This housing holds the second wrist joint of a robot arm and stands on the first wrist's output. Datum: where joint axis z and port axis x cross, with z toward the cover. Angles run from +x toward +y.

- Port, x = 69.3: fits over a 66.96 mm spigot, 7 mm long, with eight radial M3 threads 3.5 mm in. A 3 mm pin stands at radius 30.75, toward +z, midway between two threads. A rubber ring, 7.8 mm wide, is stretched over the screws.
- Gear unit: 70 mm across, seated at z = -22.5, six M3 screws on 64 mm.
- Seals: 71 mm from z = -47.4 to -43.4; 28 mm from -23 to -19.
- Wear ring: 71.08 mm, pressed in below the large seal; its 0.5 mm flange lies on the housing's end at z = -48.3.
- Next link: turns from z = -49.
- Stator: 50.07 mm, z = -13 to 2. Its windings stand out 4 mm at each end, and its leads leave outward at 30°, from the end toward the cover.
- Bearing carrier: 49.98 mm pilot, three M3 screws on 58 mm at z = 9, at 90°, 210° and 330°.
- Cover: rim slanted 23.5° through z = 26, highest at the port; three M3 screws at radius 31.5, at 60°, 180° and 300°.

Wires pass from port to cover. Load: 41 Nm when the brake slips. Dust and splashes. 4,000 a year.

The room behind the port is wider than its mouth, so a solid core couldn't come out. I cast the housing in A356 in a metal mould round a sand core, then turn and mill the seats.

The barrel is 77 mm across, which leaves 3.5 mm round the gear unit. A 6.5 mm wall behind the gear takes its six screws and stays closed across the port. The wires pass above it, outside a 4 mm sleeve that holds the stator.

The port ends in a collar 73.6 mm across, 3.3 mm thick round the spigot, so the radial screws can draw it tight. Behind it, a 4 mm ledge has a radial slot for the pin. The slot sets the angle and leaves the centring to the spigot. With the screw holes taken off, 41 Nm bends the collar with about 4 MPa.

The part in build123d (millimetres):

```python
"""Wrist 2 housing."""

import math
from functools import cache
from build123d import *

class Sizes:
    """A named set of sizes."""

    def __init__(self, **sizes):
        self.__dict__.update(sizes)


UPPER_ARM_OFFSET = 138
FOREARM_OFFSET = 131
WRIST_OFFSET = 133.3
WRIST_LENGTH = 99.7
EASE = 0.3
LEAD_IN = 0.5
SLIP = 0.04
BEARING_FIT = 0.012  # the outer rings slide in H7 seats
STOCK = 1.5
CORE_PRINT = 20
CAST_FILLET = 1.8
PITCH = {2.5: 0.45, 3: 0.5, 4: 0.7, 5: 0.8, 6: 1, 8: 1.25}
CLEARANCE = {2.5: 2.9, 3: 3.4, 4: 4.5, 5: 5.5, 6: 6.6}
LARGE_CLAMP = Sizes(rim=88, neck=83, bore=75, throat=68, outside=110, shoulder=112, screws=98, band=113)
FLANK = 30
RISE = math.tan(math.radians(FLANK))
LIP_LAND = 2.6
LIP_LENGTH = 7
NECK_FILLET = 1.5
THROAT_LENGTH = 14
TEETH = 16
TOOTH_HEIGHT = 1.5
TOOTH_LAND = 1.5
KEY_CAVITY_EXTRA = 4  # the wide tooth only clocks: its flanks stand 0.25 clear, and the equal teeth bear
CAVITY_DEPTH = TOOTH_HEIGHT + TOOTH_LAND / 2 * RISE
FACE_RELIEF = 0.2  # the face round the vees stands back, so that the clamp presses on the flanks alone
SPIGOT_D = 67
SPIGOT_LENGTH = 7
LEDGE = Sizes(bore=56, thick=4)
KEY_PIN = Sizes(d=3, length=8, seated=4.5, at=(SPIGOT_D + LEDGE.bore) / 4)
KEY_SLOT = Sizes(width=KEY_PIN.d + SLIP, end=KEY_PIN.at + EASE)  # radial, so that the spigot alone centres
COLLAR_D = 73.6
COLLAR_LENGTH = 7.2
WRIST_SCREWS = 8
WRIST_SCREW_ANGLES = [(k + 0.5) * 360 / WRIST_SCREWS for k in range(WRIST_SCREWS)]
WRIST_SCREW_AT = 3.5
WRIST_COUNTERSINK = 6
LARGE = Sizes(
    name="Large", d=116, wall=4, port_d=LARGE_CLAMP.shoulder, blend=6, face=-63.5, end=-56, rim=37, slope=20,
    cap_screws={45: 16, 315: 16, 135: 30, 225: 30},
    cap_rows=[(56.8, 39, 20), (55.8, 47, 15), (54.2, 54.5, 11), (52, 59.5, 8.5), (48.5, 62.8, 7), (43, 64.2, 7)],
    gear=-50.7, flange_d=88, hub_d=30, hub=6, seal_od=111, seal=5,
    spline_od=85, spline=10, flex_d=62.4, brim=3, generator_d=61.2,  # size 25 strain wave gear
    roller_id=66, roller_od=110, roller_pcd=88, roller=20.7, outer_ring=19, floor=8,
    screw=4, screw_length=30, gear_pcd=102, gear_screws=12, spline_pcd=74, spline_screws=TEETH, spline_screw_length=25,
    tube_id=18, tube_od=21, shaft_id=24, journal=30, rotor_seat=32, lip_seat=35, lip_seal_od=45,
    bearing_od=42, bearing=7, collar_d=48, collar=3, cam_pcd=40, cam_screw=2.5, cam_screw_length=10,
    stator_od=80, stator_shrink=0.09, rotor_od=52, rotor_press=0.04, stack=22, winding=3, post_pcd=86, carrier_d=85,
    clutch_spring=Sizes(bore=30.4, d=41.6, sheet=0.55, free=6.7, fitted=2.7, newtons=300),
    bearing_spring=Sizes(bore=35, d=41.4, sheet=0.7, free=2.5, newtons=160),
    star_od=62, star_hub=44, washer_od=42, clip_groove=28.6, clip=1.5, tube_bearing_od=27, hub_seat=8,
    motor_ring=Sizes(bore=39, d=46, pairs=33, pole=2), output_ring=Sizes(d=34, pairs=32, pole=1.5),
    board_d=96, board_flat=42, boot=11,
    axis_socket=(-41.5, 0, 0), port_socket=(31, -12.5, 180), motor_socket=(19.5, 22.5, -35),  # x, y and facing
    axis_bus_socket=(-5.5, -18, -90), port_bus_socket=(37.5, -3.5, 0),
    rated=108, peak=150)
SMALL = Sizes(
    name="Small", d=77, wall=3.5, port_d=75, blend=5, face=-49, end=-48.3, rim=26, slope=23.5,
    cap_screws={60: 20, 300: 20, 180: 40},
    cap_rows=[(37.5, 28, 23.5), (36.7, 36, 16.5), (36, 44, 8.8), (34.2, 50.5, 2.8), (31.6, 54, 0.4), (27.5, 55.5, 0)],
    gear=-46, flange_d=58, hub_d=18, hub=10, seal_od=71, seal=4,
    spline_od=50, spline=6, flex_d=35.2, brim=2.4, generator_d=34,  # size 14 strain wave gear
    roller_id=38, roller_od=70, roller_pcd=54, roller=15.1, outer_ring=12, floor=6.5,
    screw=3, screw_length=20, gear_pcd=64, gear_screws=6, spline_pcd=44, spline_screws=WRIST_SCREWS, spline_screw_length=20,
    tube_id=10, tube_od=13, shaft_id=14, journal=17, rotor_seat=18, lip_seat=20, lip_seal_od=28,
    bearing_od=26, bearing=5, collar_d=23, collar=2,
    stator_od=50, stator_shrink=0.07, rotor_od=29, rotor_press=0.025, stack=15, winding=4, post_pcd=58, carrier_d=55,
    clutch_spring=Sizes(bore=17.4, d=23.6, sheet=0.3, free=4.3, fitted=2, newtons=80),
    bearing_spring=Sizes(bore=21, d=25.4, sheet=0.4, free=2.2, newtons=65),
    star_od=40, star_hub=26, washer_od=24, clip_groove=16.2, clip=1, tube_bearing_od=18, hub_seat=3.4,
    motor_ring=Sizes(bore=31, d=36, pairs=26, pole=2), output_ring=Sizes(d=29, pairs=32, pole=1.28),
    board_d=66, board_flat=26, boot=13.5,
    axis_socket=(-23, -7.6, 90), port_socket=(21.6, 2.6, 105), motor_socket=(17.8, 15.8, 15),  # x, y and facing
    axis_bus_socket=(-15.9, -3.2, 180), port_bus_socket=(24.1, -7.2, 15),
    rated=11, peak=28)
SPLINE_RECESS = 4.5
SEAL_LEAD_IN = (0.8, 2)
PORT_WEB = 32
WEB = 4
WEB_RELIEF = 0.5
LIP_SEAL_SEAT = 3
SLEEVE_WALL = 4
CARRIER = 4
CARRIER_LIP = 1.5
POST_D = 8
POST_SPOT = 12
POST_THREAD = 7
POST_ANGLES = (90, 210, 330)
LEAD_ANGLE = 30
LEAD_NOTCH = 9
STANDOFF = 20
THRUST_RING = 2.5
STAR = 2
WASHER = 1
WAVE_GAP = 1.5
HUB = Sizes(spigot=25, wall=2, disc=1.5, floor=0.8, relief=0.4)
TUBE_BEARING = 4
MOTOR_RING = Sizes(thick=4, bed=0.5, chip=1.2)
OUTPUT_RING = Sizes(thick=2.2, behind=0.5, tracks=3.6, chip=0.9)
READER_GAP = 0.5  # to each chip at its highest; a gauge that stands on the standoffs holds both rings there while their adhesive sets
CAP_THREAD = 5
CAP_SPOT = 8
CAP_BOSS = 7
for s in (LARGE, SMALL):  # heights of the faces that the parts stack on
    s.front_bearing = s.gear - 0.5 - s.bearing
    s.tube_seat = s.front_bearing - WAVE_GAP
    s.ring = s.gear + s.spline
    s.cam_top = s.ring - 0.5
    s.web = s.ring + s.roller + s.brim
    s.seal_top = s.gear + SPLINE_RECESS - SEAL_LEAD_IN[1] + 0.1
    s.underside = s.face if s is LARGE else s.face - SPIGOT_LENGTH
    s.screw_seat = s.underside + s.screw + 0.2
    s.input_seal = s.web + WEB_RELIEF + LIP_SEAL_SEAT
    s.stator = s.web + WEB_RELIEF + WEB + 1 + s.winding
    s.carrier = s.stator + s.stack + s.winding + 3
    s.deck = s.carrier + CARRIER
    s.thrust = s.deck - CARRIER_LIP
    s.star = s.thrust + THRUST_RING
    s.keyway = s.star + STAR - 0.5
    s.clutch = s.star + STAR + WASHER
    s.washers = [s.star + STAR] + [s.clutch + s.clutch_spring.fitted] * (s is LARGE)  # the second backs a spring that is wider than the circlip
    s.circlip = s.star + STAR + len(s.washers) * WASHER + s.clutch_spring.fitted
    s.board = s.deck + STANDOFF
    s.motor_code, s.code = (s.board - ring.chip - READER_GAP for ring in (MOTOR_RING, OUTPUT_RING))
    s.shelf = s.motor_code - MOTOR_RING.thick - MOTOR_RING.bed
    s.tube_shoulder = s.code - OUTPUT_RING.thick - OUTPUT_RING.behind - TUBE_BEARING
    s.shaft_end = s.tube_shoulder - HUB.relief - HUB.floor
    s.catch_y = -s.star_od / 2 - 2.5
    s.cap_screw_at = s.d / 2 - s.wall - CAP_BOSS / 2
    s.bearing_seat = s.bearing_od + BEARING_FIT
    s.tube_bearing = Sizes(journal=s.tube_od - 1, bearing_od=s.tube_bearing_od, bearing=TUBE_BEARING)
    for b in (s, s.tube_bearing):
        b.inner_ring_od = round(b.journal + 0.32 * (b.bearing_od - b.journal), 1)
WRIST_3_HOUSING = Sizes(module=SMALL, port=WRIST_LENGTH + SMALL.face, rise=0)
WRIST_1_HOUSING = Sizes(module=SMALL, port=WRIST_3_HOUSING.port, rise=8)
WRIST_2_HOUSING = Sizes(module=SMALL, rise=0,
                        port=WRIST_OFFSET - UPPER_ARM_OFFSET + FOREARM_OFFSET + SMALL.face - WRIST_1_HOUSING.rise)
BOTTOM = (Align.CENTER, Align.CENTER, Align.MIN)
TOP = (Align.CENTER, Align.CENTER, Align.MAX)


def polar(radius, angle, z=0):
    return radius * math.cos(math.radians(angle)), radius * math.sin(math.radians(angle)), z


def spaced(count, first=0):
    return [first + 360 * k / count for k in range(count)]


def radial(radius, angle, z):
    """A place on a cylinder, with its z pointing outward."""
    return Rot(0, 0, angle) * Pos(radius, 0, z) * Rot(0, 90, 0)


def half_section(corners):
    """The section of a round piece from (radius, z) corners; a third number chamfers a corner or, if negative, rounds it."""
    with BuildSketch(Plane.XZ) as section:
        Polygon(*[corner[:2] for corner in corners], align=None)
        for r, z, ease in (corner for corner in corners if len(corner) == 3):
            vertex = section.vertices().sort_by_distance((r, z, 0))[0]
            if ease > 0:
                chamfer(vertex, ease)
            else:
                fillet(vertex, -ease)
    return section.sketch


def drilled_depth(d, thread):
    return thread + 1.6 * PITCH[d]


@cache
def tapped_hole(d, thread):
    """A blind thread that runs down from z = 0, with the tap drill's run-out."""
    core, depth = (d - PITCH[d]) / 2, drilled_depth(d, thread)
    with BuildPart() as hole:
        revolve(half_section([(0, 0), (d / 2, 0), (d / 2, -thread), (core, -thread), (core, -depth),
                              (0, -depth - core * math.tan(math.radians(20)))]), Axis.Z)
    return hole.part


def lip_section(c, bore, face=0, way=1, relief=0):
    """A clamp lip, from that bore over the mating face to the end of its neck."""
    cone = LIP_LAND + (c.rim - c.neck) / 2 * RISE
    corners = [(bore / 2, relief), (c.rim / 2, relief), (c.rim / 2, LIP_LAND), (c.neck / 2, cone, -NECK_FILLET), (c.neck / 2, LIP_LENGTH, -NECK_FILLET)]
    return [(r, face + way * z, *ease) for r, z, *ease in corners]


@cache
def cavities(c, extra=KEY_CAVITY_EXTRA):
    """Radial vees that stand on z = 0; the wide one along +x clocks the connection."""
    with BuildPart() as vees:
        for angle in spaced(TEETH):
            flat = extra / 2 if angle == 0 else 0
            foot = flat + CAVITY_DEPTH / RISE
            with BuildSketch(Plane.YZ.rotated((0, 0, angle)).offset(c.throat / 2 - 2)):
                Polygon((-foot, 0), (foot, 0), *[(y, CAVITY_DEPTH) for y in sorted({flat, -flat}, reverse=True)], align=None)
            extrude(amount=(c.rim - c.throat) / 2 + 3)
    return vees.part


def cast_lip_section(c):
    return [(c.throat / 2, THROAT_LENGTH + 1), *lip_section(c, c.throat, relief=FACE_RELIEF)]


def collar_section():
    """A collar, from the ledge that the spigot stops on to the end of its outside."""
    return [(LEDGE.bore / 2, SPIGOT_LENGTH, EASE), (SPIGOT_D / 2, SPIGOT_LENGTH), (SPIGOT_D / 2, 0, EASE), (COLLAR_D / 2, 0, EASE),
            (COLLAR_D / 2, COLLAR_LENGTH)]


def key_slot(angle=0):
    """The key pin's slot in a collar's ledge; it is open to the bore."""
    with BuildSketch(Plane.XY.rotated((0, 0, angle)).offset(SPIGOT_LENGTH)) as slot:
        SlotCenterPoint((LEDGE.bore / 2, 0), (KEY_SLOT.end, 0), KEY_SLOT.width)
    return slot.sketch


@cache
def collar_holes():
    """The countersunk radial holes of a collar whose face is z = 0."""
    with BuildPart() as holes:
        with Locations(*[radial(COLLAR_D / 2 + 0.05, angle, WRIST_SCREW_AT) for angle in WRIST_SCREW_ANGLES]):
            Cylinder(CLEARANCE[3] / 2, (COLLAR_D - SPIGOT_D) / 2 + 1, align=TOP)
            Cone(1, WRIST_COUNTERSINK / 2 + 0.05, WRIST_COUNTERSINK / 2 + 0.05 - 1, align=TOP)
    return holes.part


def rim_plane(s, rise=0):
    """The slanted face that the cap sits on."""
    return Plane(Pos(0, 0, s.rim + rise) * Rot(0, -s.slope, 0))


def port_plane(h):
    """The port's mating face, with z pointing into the housing."""
    return Plane((h.port, 0, h.rise), x_dir=(0, 0, 1), z_dir=(-1, 0, 0))


def port_shoulder(h):
    return LIP_LENGTH if h.module is LARGE else COLLAR_LENGTH


def cap_spots(s, rise=0):
    """The level faces that the cap's bosses stand on."""
    places = [polar(s.cap_screw_at, angle) for angle in s.cap_screws]
    return [(x, y, round(s.rim + rise + (x - CAP_SPOT / 2) * math.tan(math.radians(s.slope)) - 0.2, 1)) for x, y, _ in places]


def gear_angles(s):
    return spaced(s.gear_screws)


def post_spots(s):
    return [polar(s.post_pcd / 2 - 1, angle, s.carrier) for angle in POST_ANGLES]


@cache
def housing_skin(h):
    """The outside as cast, with stock on its three ends."""
    s = h.module
    with BuildPart() as skin:
        Cylinder(s.d / 2, 2 * s.d, rotation=(0, 0, 180))
        with Locations(port_plane(h)):
            Cylinder(s.port_d / 2, h.port, align=BOTTOM)
        fillet(skin.edges().filter_by(GeomType.BSPLINE), s.blend)
        split(bisect_by=port_plane(h).offset(port_shoulder(h) - STOCK))
        split(bisect_by=Plane.XY.offset(s.end - STOCK))
        split(bisect_by=rim_plane(s, h.rise).offset(STOCK), keep=Keep.BOTTOM)
        with BuildSketch(port_plane(h).offset(-STOCK)):
            Circle((LARGE_CLAMP.rim if s is LARGE else COLLAR_D) / 2 + STOCK)
        extrude(amount=port_shoulder(h))
    return skin.part


@cache
def housing_core(h):
    """The room inside the casting, with its three prints."""
    s = h.module
    inside, floor, top = s.d / 2 - s.wall, s.web + s.floor, h.rise + s.d / 2 + CORE_PRINT
    mouth, throat = ((LARGE_CLAMP.throat if s is LARGE else d) / 2 - STOCK for d in (SPIGOT_D, LEDGE.bore))
    behind, sleeve = THROAT_LENGTH if s is LARGE else SPIGOT_LENGTH + LEDGE.thick, s.stator_od / 2 + SLEEVE_WALL
    with BuildPart() as port:
        revolve(half_section([(0, behind), (s.port_d / 2 - s.wall, behind, -2), (s.port_d / 2 - s.wall, h.port), (0, h.port)]), Axis.Z)
        if h.port - behind - s.d / 2 < s.wall:  # a web ties a short port to the gear's wall
            with Locations((floor - h.rise, 0, behind)):
                Box(s.d, PORT_WEB, s.d, align=(Align.MAX, Align.CENTER, Align.CENTER), mode=Mode.SUBTRACT)
        with Locations((0, 0, -CORE_PRINT)):
            Cylinder(throat, CORE_PRINT + h.port, align=BOTTOM)
            Cylinder(mouth, CORE_PRINT + SPIGOT_LENGTH - STOCK, align=BOTTOM)
    with BuildPart() as core:
        with Locations(port_plane(h)):
            add(port.part)
        # The gear's wall stays closed across the port; above it the wires pass
        with Locations((0, 0, floor)):
            Cylinder(s.d / 2 + 0.5, s.d, align=TOP, mode=Mode.SUBTRACT)
        revolve(Rot(0, 0, 180) * half_section([(0, floor), (inside, floor, -CAST_FILLET), (inside, top), (0, top)]), Axis.Z)
        revolve(half_section([(0, floor - 1), (sleeve + 2, floor - 1), (sleeve + 2, floor), (sleeve, floor, -CAST_FILLET),
                              (sleeve, s.carrier - 0.7), (0, s.carrier - 0.7)]), Axis.Z, mode=Mode.SUBTRACT)
        with Locations(*[polar(s.post_pcd / 2, angle, floor) for angle in POST_ANGLES]):
            Cylinder(POST_D / 2, s.carrier + STOCK - floor, align=BOTTOM, mode=Mode.SUBTRACT)
        for angle, (_, _, z) in zip(s.cap_screws, cap_spots(s, h.rise)):
            with BuildSketch(Plane.XY.rotated((0, 0, angle)).offset(z - 2 * CAP_THREAD)):
                with Locations((s.cap_screw_at + h.port / 2, 0)):
                    SlotCenterToCenter(h.port, CAP_BOSS)
            extrude(amount=top, mode=Mode.SUBTRACT)
        revolve(half_section([
            (0, s.end - CORE_PRINT), (s.roller_od / 2 - STOCK, s.end - CORE_PRINT), (s.roller_od / 2 - STOCK, s.web - STOCK, -2),
            (s.lip_seal_od / 2 - 2, s.web - STOCK), (s.lip_seal_od / 2 - 2, s.web + WEB_RELIEF + WEB),
            (s.stator_od / 2 - STOCK, s.web + WEB_RELIEF + WEB, -CAST_FILLET), (s.stator_od / 2 - STOCK, s.deck), (0, s.deck)]), Axis.Z)
        with BuildSketch(Plane.YZ.rotated((0, 0, LEAD_ANGLE))):
            with Locations((0, s.stator + s.stack - 1)):
                RectangleRounded(LEAD_NOTCH, 2 * LEAD_NOTCH, 1.5, align=(Align.CENTER, Align.MIN))
        extrude(amount=s.stator_od / 2 + SLEEVE_WALL + 1)
    return core.part


def gear_bore(s):
    """Seats of the output seal, the crossed roller bearing and the input seal."""
    relief = s.gear_pcd / 2 - s.screw - 1
    return [(s.seal_od / 2 + EASE, s.end), (s.seal_od / 2, s.end + EASE), (s.seal_od / 2, s.seal_top),
            (s.roller_od / 2, s.seal_top + 0.5), (s.roller_od / 2, s.web), (relief, s.web),
            (relief - WEB_RELIEF, s.web + WEB_RELIEF), (s.lip_seal_od / 2, s.web + WEB_RELIEF, EASE),
            (s.lip_seal_od / 2, s.input_seal), (s.lip_seal_od / 2 - 3, s.input_seal)]


def port_section(h):
    """The turned end of the port, from its bore to its shoulder."""
    if h.module is LARGE:
        return cast_lip_section(LARGE_CLAMP)
    return [(LEDGE.bore / 2, SPIGOT_LENGTH + LEDGE.thick + 0.5), *collar_section()]


h = WRIST_2_HOUSING

s, kept = h.module, port_section(h)
with BuildPart() as port_cut:
    revolve(half_section([(0, kept[0][1]), *kept, (s.d, port_shoulder(h)), (s.d, -2 * STOCK), (0, -2 * STOCK)]), Axis.Z)
    if s is SMALL:
        extrude(key_slot(), amount=kept[0][1] - SPIGOT_LENGTH)
with BuildPart() as part:
    add(housing_skin(h))
    add(housing_core(h), mode=Mode.SUBTRACT)
    split(bisect_by=Plane.XY.offset(s.end))
    split(bisect_by=rim_plane(s, h.rise), keep=Keep.BOTTOM)
    bore = gear_bore(s)
    revolve(half_section([(0, s.end), *bore, (0, bore[-1][1])]), Axis.Z, mode=Mode.SUBTRACT)
    with Locations((0, 0, s.stator)):
        Cylinder(s.stator_od / 2, s.deck - s.stator, align=BOTTOM, mode=Mode.SUBTRACT)
    with Locations(port_plane(h)):
        add(port_cut.part, mode=Mode.SUBTRACT)
        add(cavities(LARGE_CLAMP) if s is LARGE else collar_holes(), mode=Mode.SUBTRACT)
    with Locations(*[polar(s.gear_pcd / 2, angle, s.web) for angle in gear_angles(s)]):
        Cylinder(s.screw / 2, s.floor + LEAD_IN, align=BOTTOM, mode=Mode.SUBTRACT)
    with Locations(*post_spots(s)):
        Cylinder(POST_SPOT / 2, 2 * STOCK, align=BOTTOM, mode=Mode.SUBTRACT)
    with Locations(*[polar(s.post_pcd / 2, angle, s.carrier) for angle in POST_ANGLES]):
        add(tapped_hole(3, POST_THREAD), mode=Mode.SUBTRACT)
    with Locations(*cap_spots(s, h.rise)):
        Cylinder(CAP_SPOT / 2, CAP_SPOT, align=BOTTOM, mode=Mode.SUBTRACT)
        add(tapped_hole(3, CAP_THREAD + 1), mode=Mode.SUBTRACT)

result = part.part
```
